Endless track for a small throwable robot, two to a robot, 500 robots a year.

- Runs over two equal wheels, 83.4 mm across and 34 mm wide, on fixed axles 165 mm apart. There is no tensioner.
- Each wheel has 36 pockets: at least 4.9 mm wide at the mouth, 1.4 at the floor, 3.3 deep, and 10.6 long across the rim.
- Peak pull 21 N, in both directions, without skipping; the track must also stay on when the robot turns on the spot.
- Side room: 42 mm between the hull and the flipper.
- Stand no more than 12 mm beyond the wheels' rims.
- Grip on wet tiles, carpet, rubble and door sills, at up to 1.6 m/s.
- Must survive landings on concrete and be replaced without opening the robot.

With fixed axles and no tensioner, the belt has to make its own tension. A corded belt can't stretch over the wheels, so this is plain TPU of about 85 Shore A.

It is 38 mm wide and 3.8 mm thick, and made 1 mm smaller on the radius than the wheels. That stretches it about 1 %: 144 mm² x 20 MPa x 0.0105 is 30 N a span, above the 21 N pull.

Inside are 80 teeth at 7.5 mm pitch, 3 mm high and 10 mm wide. They drive the belt and, sitting in closed pockets, also keep it from walking off sideways.

Outside are 40 lugs, 6.5 mm high and 22 mm long, in two staggered rows. One meets the floor every 15 mm, and each stands between two teeth, where the belt is thinnest inside. The track is moulded as a round ring, 190 mm across at mid-thickness; the program draws it in its fitted shape. The mould parts at mid-width, which every tooth and lug crosses, so the piece pulls free of both halves.

The part in CadQuery (millimetres):

```python
"""Track. A belt with two staggered rows of lugs, and teeth inside that drive and guide it."""

import cadquery as cq

WHEELBASE = 165
FRONT_Y = WHEELBASE / 2
TRACK_W = 38
BELT_R = 44.5
BELT_T = 3.8
BELT_IN = BELT_R - BELT_T
LUG_H, LUG_L, LUG_FOOT, LUG_TOP, LUG_ROUND, LUG_INSET = 6.5, 22, 6, 4, 4, 0.8
BELT_PITCH = 7.5
WHEEL_TEETH = 36
BELT_TEETH = round(2 * WHEELBASE / BELT_PITCH) + WHEEL_TEETH
TOOTH_H = 3
TOOTH_W = 10
TOOTH_FOOT = 4.6
TOOTH_TOP = 1.4


def on_belt(station):
    """The place on the belt's inside that lies so many teeth along the belt from the top of the drive wheel; z is across, x points outward."""
    run, turn = round(WHEELBASE / BELT_PITCH), WHEEL_TEETH // 2
    lap, k = divmod(station % BELT_TEETH, run + turn)
    angle = 90 + max(k - run, 0) * 360 / WHEEL_TEETH
    place = cq.Location((FRONT_Y - min(k, run) * BELT_PITCH, 0, 0), (0, 0, 1), angle) * cq.Location((BELT_IN, 0, 0))
    return cq.Location((0, 0, 0), (0, 0, 1), 180 * lap) * place


def belt_tooth():
    """A tooth that points from the belt to the wheel's centre."""
    flank = (TOOTH_FOOT - TOOTH_TOP) / 2 / TOOTH_H
    tip, mouth = TOOTH_TOP / 2, TOOTH_FOOT / 2 + 0.5 * flank
    return (
        cq.Workplane("XY")
        .polyline([(0.5, -mouth), (0.5, mouth), (-TOOTH_H, tip), (-TOOTH_H, -tip)])
        .close()
        .extrude(TOOTH_W / 2, both=True)
    )


def belt_lug():
    foot, top = BELT_T - 0.5, BELT_T + LUG_H
    side = (
        cq.Workplane("XZ")
        .polyline([(foot, -LUG_L / 2), (top, 0.7 - LUG_L / 2), (top, LUG_L / 2 - 0.7), (foot, LUG_L / 2)])
        .close()
        .extrude(LUG_FOOT, both=True)
        .edges(">X and |Y")
        .fillet(LUG_ROUND)
    )
    return (
        cq.Workplane("XY")
        .polyline([(foot, -LUG_FOOT / 2), (top, -LUG_TOP / 2), (top, LUG_TOP / 2), (foot, LUG_FOOT / 2)])
        .close()
        .extrude(LUG_L / 2, both=True)
        .edges(">X and |Z")
        .fillet(1.2)
        .intersect(side)
    )


row = TRACK_W / 2 - LUG_INSET - LUG_L / 2
tooth = belt_tooth().val()
lug = belt_lug().val()

teeth = (
    cq.Workplane("XY")
    .pushPoints([on_belt(k) for k in range(BELT_TEETH)])
    .eachpoint(lambda loc: tooth.moved(loc))
)
lugs = (
    cq.Workplane("XY")
    .pushPoints([on_belt(2 * k - 0.5) * cq.Location((0, 0, row if k % 2 else -row)) for k in range(BELT_TEETH // 2)])
    .eachpoint(lambda loc: lug.moved(loc))
)

track = (
    cq.Workplane("XY")
    .slot2D(WHEELBASE + 2 * BELT_R, 2 * BELT_R)
    .slot2D(WHEELBASE + 2 * BELT_IN, 2 * BELT_IN)
    .extrude(TRACK_W / 2, both=True)
    .union(teeth)
    .union(lugs)
)

result = track
```
